A charging port on top of a pool robot needs a cover that keeps dirt off its two contacts and cannot get lost. Measured from its front edge, the port's opening is 14.9 mm long and narrows from about 27 mm wide in front to 18 mm at the back. Round it runs a land, 2.4 mm wide in front and wider elsewhere, 3 mm below the robot's outer skin, which is curved front to back with a radius of 175 mm. Nothing stands above the land at the sides or behind, where it ends 4.8 mm from the opening. The contacts rise to about 4 mm below the land.

In front of the port a channel, 9 mm wide and 1.8 mm deep, leads to a slot in the lid: 4.3 mm wide, from 26 to 39 mm ahead of the opening, through 2 mm of plastic. The channel ends 0.8 mm ahead of the slot. The cover may be tied there. Wet fingers open it before each charge. Sun and chlorine; 30,000 a year.

It has to plug, flex and hang on, so I make lid, strap and anchor as one soft moulding in TPE. The lid is 3 mm thick and follows the skin's curve, so it lies flush on the land. Under it a hollow plug reaches 3 mm into the opening. It is 0.25 mm too large on every side, and its wall of 1.2 to 1.5 mm gives way to grip. Being hollow, it also leaves the contacts free.

A strap, 5 mm wide and 1.6 mm thick, lies in the channel below the skin. At its end a mushroom foot, 6 mm across on a 3.6 mm stem, is pushed through the 4.3 mm slot; it squashes going in. It catches the slot by 0.85 mm a side, on 5 mm² in all, so a tug of 10 N puts 2 MPa on it. A 5 mm foot would squash out too easily: it would catch only 0.35 mm a side, on 1.2 mm², where the same tug puts 8 MPa on it, and soft TPE folds under that. The stem can slide about 8 mm forward along the slot. A 7.4 mm knob above it gives the fingers something to push, and stops at the channel's front end.

The mould parts along the strap's curved underside, and the soft foot is stripped out without a slide.

The model, in build123d:

```python
"""Charge cap. Plugs the charge port; the stem under its strap's knob slides in the slot.
The front edge of the port's opening lies at y = 43.8; y runs backward and z up."""

import math
from build123d import *

DRAFT = 0.75
PORT_LAND = 1.3
LID = (-25, 288.5, 175)  # crest y, crest z, radius
LID_THICK = 3
CHANNEL = (9, 4, 1.8)
STRAP, KNOB_Y, KNOB_D = (5, 1.6), 15.5, 7.4
CAP = [(15.2, 42.5, 3), (9.8, 60, 4)]


def tan(degrees):
    return math.tan(math.radians(degrees))


def mirrored(half):
    """The whole outline from its right half."""
    return half + [(-u, v, r) for u, v, r in reversed(half) if u]


def box(u0, u1, v0, v1, r=0):
    return [(u0, v0, r), (u1, v0, r), (u1, v1, r), (u0, v1, r)]


def inset(outline, by):
    """The outline with every side moved inward; by is one distance, or one for the side after each corner."""
    by = by if isinstance(by, list) else [by] * len(outline)
    corners = [Vector(u, v) for u, v, _ in outline]
    turn = math.copysign(1, sum(corners[k - 1].cross(c).Z for k, c in enumerate(corners)))
    moved = []
    for k, (_, _, r) in enumerate(outline):
        a, b = (corners[k] - corners[k - 1]).normalized(), (corners[(k + 1) % len(corners)] - corners[k]).normalized()
        sine = turn * a.cross(b).Z
        corner = corners[k] + (b * by[k - 1] - a * by[k]) / sine
        moved.append((corner.X, corner.Y, r and max(r - math.copysign(1, sine) * (by[k - 1] + by[k]) / 2, 0.3)))
    return moved


def sketch(outline, height=0, plane=Plane.XY):
    """The face inside an outline."""
    corners = [plane.from_local_coords((u, v, height)) for u, v, _ in outline]
    bends = []
    for k, (_, _, r) in enumerate(outline):
        at = corners[k]
        back, on = (corners[k - 1] - at).normalized(), (corners[(k + 1) % len(corners)] - at).normalized()
        half = math.radians(back.get_angle(on)) / 2
        run = r / math.tan(half)
        bends.append((at + back * run, at + (back + on).normalized() * (r / math.sin(half) - r) if r else at, at + on * run))
    edges = []
    for k, bend in enumerate(bends):
        edges += [Edge.make_line(bends[k - 1][2], bend[0])] + ([Edge.make_three_point_arc(*bend)] if outline[k][2] else [])
    return Face(Wire(edges))


def lofted(levels, plane=Plane.XY, ruled=True):
    """A solid through (height, outline) pairs."""
    return Solid.make_loft([sketch(outline, height, plane).outer_wire() for height, outline in levels], ruled)


def prism(outline, start, end, draft=DRAFT, plane=Plane.XY):
    """An extrusion from start to end that narrows by its draft."""
    if not draft:
        return Solid.extrude(sketch(outline, start, plane), plane.z_dir * (end - start))
    return lofted([(start, outline), (end, inset(outline, abs(end - start) * tan(draft)))], plane)


def turned(outline, axis=Axis.Z):
    """An outline of (radius, place along the axis), revolved."""
    across_it = Vector(0, 1, 0) if axis == Axis.X else Vector(1, 0, 0)
    return Solid.revolve(sketch(outline, 0, Plane(axis.position, across_it, across_it.cross(axis.direction))), 360, axis)


def barrel(roof, less=0):
    """All that lies under a roof which is curved from front to back, or so much lower."""
    y, top, radius = roof
    return Solid.make_cylinder(radius - less, 200, Plane((-100, y, top - radius), x_dir=(0, 0, -1), z_dir=(1, 0, 0)))


def height_of(roof, y, less=0):
    crest, top, radius = roof
    return top - radius + math.sqrt((radius - less) ** 2 - (y - crest) ** 2)


def cut(*tools):
    add(tools, mode=Mode.SUBTRACT)


def keep(tool):
    add(tool, mode=Mode.INTERSECT)


width, thick = STRAP
floor = CHANNEL[2]
plug = prism(inset(mirrored(CAP), PORT_LAND - 0.25), 275, 255, 0.6)
hollow = prism(inset(mirrored(CAP), 2 * PORT_LAND), 275, 255, -0.6)
knob_z = height_of(LID, KNOB_Y, floor)
with BuildPart() as cap:
    add([prism(mirrored(CAP), 280, 255, -DRAFT), prism(box(-width / 2, width / 2, 55, 66, 1), 280, 255, -DRAFT)])
    cut(barrel(LID, LID_THICK) - (plug - hollow - barrel(LID, LID_THICK + 3)))
    add(prism(box(-width / 2, width / 2, KNOB_Y, CAP[0][1] + 1.5), 290, 260, -DRAFT) & barrel(LID, floor - thick) - barrel(LID, floor))
    keep(barrel(LID))
    add(prism(box(-width / 2 + 0.1, width / 2 - 0.1, 63.2, 65.9, 0.9), 262.4, 267.6))
    add(turned([(0, 0, 0), (KNOB_D / 2, 0, 0), (KNOB_D / 2 - 0.1, 3.4, 2.4), (0, 3.4, 0)]).moved(Pos(0, KNOB_Y, knob_z - 0.9)) - barrel(LID, floor))
    # Mushroom foot, which catches under the slot
    add(turned([(0, -5.4, 0), (1.2, -5.4, 0), (3, -3.4, 0), (3, -2.9, 0), (1.8, -2.9, 0), (1.8, 1, 0), (0, 1, 0)]).moved(Pos(0, KNOB_Y, knob_z)))

result = cap.part
```
